- Mounts a worm gear motor on the outside of a machine's side plate, so that motor and mount come off together and free the conveyor that the motor turns.
- Datum: the motor's shaft; x to the rear and rising by 14°, y up and square to x, in the plane of the side plate.
- Motor face: a 10 mm pilot, 0.8 high, on the shaft. M3 threads, 5.2 deep, at (25, ±9) and (−8, ±9). The gearbox covers x −14.5 to 31.5 and y ±16.
- Side plate: 1.5 mm steel with M3 threads at (−19, 17), (36, 17) and (28, −24.5). It has an 11 mm hole for the shaft and 6.5 mm holes opposite the motor's threads. Two lugs of the housing lie on its outside, with their nearest corners at (−19.7, 5.9) and (5, −24.6).
- Load: 1.8 N m of peak torque both ways, and a motor of 170 g.
- Indoors. 3,000 a year, one in each machine.

This is a flat adapter between two hole patterns, so a laser-cut blank of galvanised steel does it, with no bend and no tool.

The motor's four screws go in from the machine's side, and their heads sink into the side plate's 6.5 mm holes. The three outer screws lie beside the gearbox, where a driver reaches them. Undoing those three takes the motor off without loosening it from its mount.

At 2 mm thickness, a 6 mm screw enters the motor by 4 of its 5.2 mm. The peak torque loads the three outer screws by their distance from their common centre. The farthest, at 36.7 mm, takes 1,800 × 36.7 / 2,914 = 23 N (2,914 mm² is the sum of the squared distances), little for M3.

The middle hole is 11 mm, round the 10 mm pilot. The other holes are 3.4 mm clearance holes.

The outline joins the seven screws and passes the housing's two lugs with over 1 mm to spare. It is about 65 × 51 mm overall, with corners rounded by 3 mm.

CAD program (CadQuery, mm):

```python
"""Swing plate."""

import cadquery as cq

M3_CLEAR = 3.4
WORM_HOLES = [(x, y) for x in (-25, 8) for y in (-9, 9)]  # face of the 46 x 32 worm gearbox
PIVOT = (0, -9)
SWING_PLATE_T, SWING_PLATE_SCREWS = 2, [(-19, 8), (36, 8), (28, -33.5)]


def swing_plate_flat():
    """In the brief's x and y, but with the motor's shaft at (0, -9); the motor's face lies on Z = 0, and the side plate on the other side. The swing motor comes off on it, and frees the conveyor."""
    outline = [(-23.5, 13), (-23.5, 3), (-16, -3), (-16, -25), (22, -38), (33, -38), (41, 3), (41, 13)]
    screws = SWING_PLATE_SCREWS + [(PIVOT[0] - x, PIVOT[1] - y) for x, y in WORM_HOLES]
    return (
        cq.Sketch()
        .polygon(outline + outline[:1])
        .vertices()
        .fillet(3)
        .reset()
        .push([PIVOT])
        .circle(11 / 2, mode="s")
        .reset()
        .push(screws)
        .circle(M3_CLEAR / 2, mode="s")
        .reset()
    )


result = cq.Workplane("XY").placeSketch(swing_plate_flat()).extrude(SWING_PLATE_T)
```
